The straight middle of a robot's column, which carries a conveyor head above a low base. Datum: its lower end, on the axis.
- Above and below it meets cast flares that end in a 90 mm square with R32 corners. The joint faces are 528 mm apart.
- Each flare has a round spigot, 58 across and 3 high, and four M8 screws at (±26, ±26) that reach 20 mm past the face.
- A cable bundle of 8 mm, with its plugs, passes up the middle through 44 mm holes in the flares.
- Front and back each show two grey strips, 178 x 11 x 1.5 with round ends, flush with the surface and centred 142 and 410 up.
- Worst bending at the lower end: 100 N·m, either way.
- It must be light. 800 a year.

One constant section, hollow, with screws at both ends: that is an extrusion. In 6063 the die forms the outside, a 4 mm wall and four 15 mm screw ports at once, and each shaft is then a sawn length.

The ports leave a free circle of 58.5 mm between them. The flares' 58 mm spigots centre in it, and the cables have the rest. Each port is tapped M8, 22 mm deep, for 20 mm of screw. Bending of 100 N·m over a 52 mm pitch pulls two screws with about 1 kN each.

The wall and ports give about 1.6 million mm⁴, so the same bending makes 100,000 x 45 / 1,600,000 = 3 MPa. The flares and the ports set the section, not strength.

The strips lie in milled pockets 1.5 mm deep, with 0.3 mm of play in length and width. The pockets leave 2.5 mm of wall, and they fit on the 26 mm flat between the corner radii. The shaft is powder-coated.

The model, in build123d:

```python
"""Column shaft."""

import math
from build123d import *

SHAFT_W, SHAFT_R, SHAFT_Z = 90, 32, (285, 813)
SHAFT_WALL, PORT_D, PORT_THREAD = 4, 15, 22
SHAFT_SCREWS = [(x, y) for x in (-26, 26) for y in (-26, 26)]
STRIP_W, STRIP_L, STRIP_T, STRIP_Z = 11, 178, 1.5, (427, 695)
CORE = {3: 2.5, 4: 3.3, 5: 4.2, 6: 5, 8: 6.8}
CUT = Mode.SUBTRACT


def disc(d, x=0, y=0):
    with BuildSketch() as s:
        with Locations((x, y)):
            Circle(d / 2)
    return s.sketch


def prism(sketch, start, end, lean=0, plane=Plane.XY):
    """The sketch, true to size at start and extruded to end; its sides lean in by so many degrees."""
    base = plane.offset(start)
    way = base.z_dir * math.copysign(1, end - start)
    with BuildPart() as p:
        extrude(base * sketch, amount=abs(end - start), dir=way)
        if lean:
            draft([f for f in p.faces() if abs(f.normal_at().dot(way)) < 0.5], Plane(base.origin, z_dir=way), lean)
    return p.part


def through(d, depth):
    return prism(disc(d), 0, -depth)


def cut_at(tool, places, plane=Plane.XY):
    """Takes the tool out of the piece being built, at each place on the plane."""
    add([plane.location * (p if isinstance(p, Location) else Pos(*p)) * tool for p in places], mode=CUT)


def level(z):
    return Plane.XY.offset(z)


def shaft_section():
    with BuildSketch() as s:
        RectangleRounded(SHAFT_W, SHAFT_W, SHAFT_R)
        RectangleRounded(SHAFT_W - 2 * SHAFT_WALL, SHAFT_W - 2 * SHAFT_WALL, SHAFT_R - SHAFT_WALL, mode=CUT)
        with PolarLocations(math.hypot(*SHAFT_SCREWS[0]) + PORT_D / 2, 4, 45):
            Rectangle(8, 5)
        with Locations(SHAFT_SCREWS):
            Circle(PORT_D / 2)
            Circle(CORE[8] / 2, mode=CUT)
    return s.sketch


def strip_outline(play=0):
    with BuildSketch() as s:
        SlotOverall(STRIP_L + play, STRIP_W + play, rotation=90)
    return s.sketch


length = SHAFT_Z[1] - SHAFT_Z[0]
with BuildPart() as p:
    extrude(shaft_section(), length)
    for z in (PORT_THREAD, length):
        cut_at(through(8, PORT_THREAD), SHAFT_SCREWS, level(z))
    for face in (SHAFT_W / 2 - STRIP_T, -SHAFT_W / 2):
        cut_at(prism(strip_outline(0.3), 0, STRIP_T), [(0, z - SHAFT_Z[0]) for z in STRIP_Z], Plane.XZ.offset(face))

result = p.part
```
